A robot thumb swings on this upright shaft, which is driven by a crank with up to 5.4 N·m and a sideways push of up to 700 N, and bent by 32 N acting up to 115 mm above the datum. Along its axis, from z 0 at the datum, sit a 7 × 9 mm shim ring at 4.3 to 4.6, a 7 × 14 × 5 bearing at 4.6 to 9.6, the brass crank at 11.3 to 17.8 and an 8 × 16 × 5 bearing at 19 to 24, where the fixed housing ends; the thumb's bracket has a 16 mm recess with its floor at z 27, 2.2 mm holes at x -2.2 and 2.8, y ±5.6, and a 2.05 mm hole at x 5.8. The shaft is pushed in from above with bearings and crank in place, the crank's arm must stand at 86° to x, and the thumb's flat leads and motor wires need a 4 mm way through the middle. Yearly need: 300, for indoor use.

Bearing seats, groove and bore have to share one axis, so they are turned in one chucking from 303 stainless. Flange face, hexagon and holes follow.

The shaft steps down from 8 to 7 mm, so it passes the upper bearing and crank before it fills the lower bearing. A short cone leads it into the crank. With a 4 mm bore a keyway would cut deep into the wall; a hexagon of 7.17 across flats carries the torque and still leaves nearly 1.6 mm. The crank's push and the thumb's load together bend it there with about 4.1 N·m, or some 125 MPa. The torque adds some 83 MPa of shear, which makes an equivalent stress of about 190 MPa. Annealed 303 yields at roughly 200, which is too close, so the shaft must be turned from cold-drawn 303 with a yield of at least 350.

At the top, a 16 mm flange centres the bracket, with four M2 threads and a pressed dowel at x 5.8 that sets the angle. A 10 mm shoulder rests on the upper bearing's inner ring and keeps the flange 0.4 clear of the housing. Below the lower bearing a groove of 6 mm diameter takes a clip, which holds the shaft down through the shim. The leads turn aside right under the shaft and rub on the bore's lower mouth as the thumb swings. A sharp steel edge there would cut into them, so the mouth is rounded to a 0.5 mm radius.

CAD program (CadQuery, mm):

```python
"""Swivel shaft."""

import math
import cadquery as cq

PIN_D = 2
CAP_Z = 24
SWIVEL_OPEN = 6
HEADING = 40
CRANK_OPEN = 52
FLANGE_HOLES = [(x, y) for x in (-2.2, 2.8) for y in (-5.6, 5.6)]
PLATE_Z = (24.4, 30)
LEAD_IN = 0.3
DOWEL_PRESS = PIN_D - 0.02

UPPER_BEARING = (8, 16)
LOWER_BEARING = (7, 14)
LOW_BEARING_Z = 4.6
CAVITY_Z = 10.8
SHAFT_BORE, SHAFT_HEX, SHAFT_FLANGE, SHAFT_TOP, CRANK_Z = 4, 7.2, 16, 27, (11.3, 17.8)
CLIP_Z, CLIP_GROOVE, SEAT_R, HEX_R = LOW_BEARING_Z - 0.3 - 0.7, 6, LOWER_BEARING[0] / 2, UPPER_BEARING[0] / 2
SHAFT_PROFILE = [(SEAT_R - 0.3, 2.5), (SEAT_R, 2.8), (SEAT_R, CLIP_Z - 0.1), (CLIP_GROOVE / 2, CLIP_Z - 0.1), (CLIP_GROOVE / 2, CLIP_Z + 0.7),
                 (SEAT_R, CLIP_Z + 0.7), (SEAT_R, CAVITY_Z - 1), (HEX_R, CRANK_Z[0]),  # the cone leads the hexagon into the crank
                 (HEX_R, CAP_Z), (5, CAP_Z), (5, PLATE_Z[0]), (SHAFT_FLANGE / 2 - 0.02, PLATE_Z[0]), (SHAFT_FLANGE / 2 - 0.02, SHAFT_TOP - 0.3),
                 (SHAFT_FLANGE / 2 - 0.3, SHAFT_TOP)]
DOWEL_X = 5.8
CRANK_TURN = HEADING + CRANK_OPEN - SWIVEL_OPEN

# the bore's lower mouth is round, for the leads that rub on it
MOUTH_R = 0.5
bore_r, bottom = SHAFT_BORE / 2, SHAFT_PROFILE[0][1]
mid = MOUTH_R * (1 - math.sqrt(0.5))
shaft = (
    cq.Workplane("XZ")
    .polyline([*SHAFT_PROFILE, (bore_r, SHAFT_TOP), (bore_r, bottom + MOUTH_R)])
    .threePointArc((bore_r + mid, bottom + mid), (bore_r + MOUTH_R, bottom))
    .close()
    .revolve(360, (0, 0, 0), (0, 1, 0))
)

around_hex = (
    cq.Workplane("XY")
    .circle(6)
    .polygon(6, SHAFT_HEX - 0.03, circumscribed=True)
    .extrude(CRANK_Z[1] + 0.1)
    .rotate((0, 0, 0), (0, 0, 1), CRANK_TURN)
)
shaft = shaft.cut(around_hex)

flange_l = SHAFT_TOP - PLATE_Z[0]
result = (
    shaft
    .faces(">Z").workplane(origin=(0, 0, SHAFT_TOP))
    .pushPoints(FLANGE_HOLES)
    .hole(PIN_D, flange_l)
    .faces(">Z").workplane(origin=(0, 0, SHAFT_TOP))
    .pushPoints([(DOWEL_X, 0)])
    .cskHole(DOWEL_PRESS, DOWEL_PRESS + 2 * LEAD_IN, 90, flange_l)
)
```
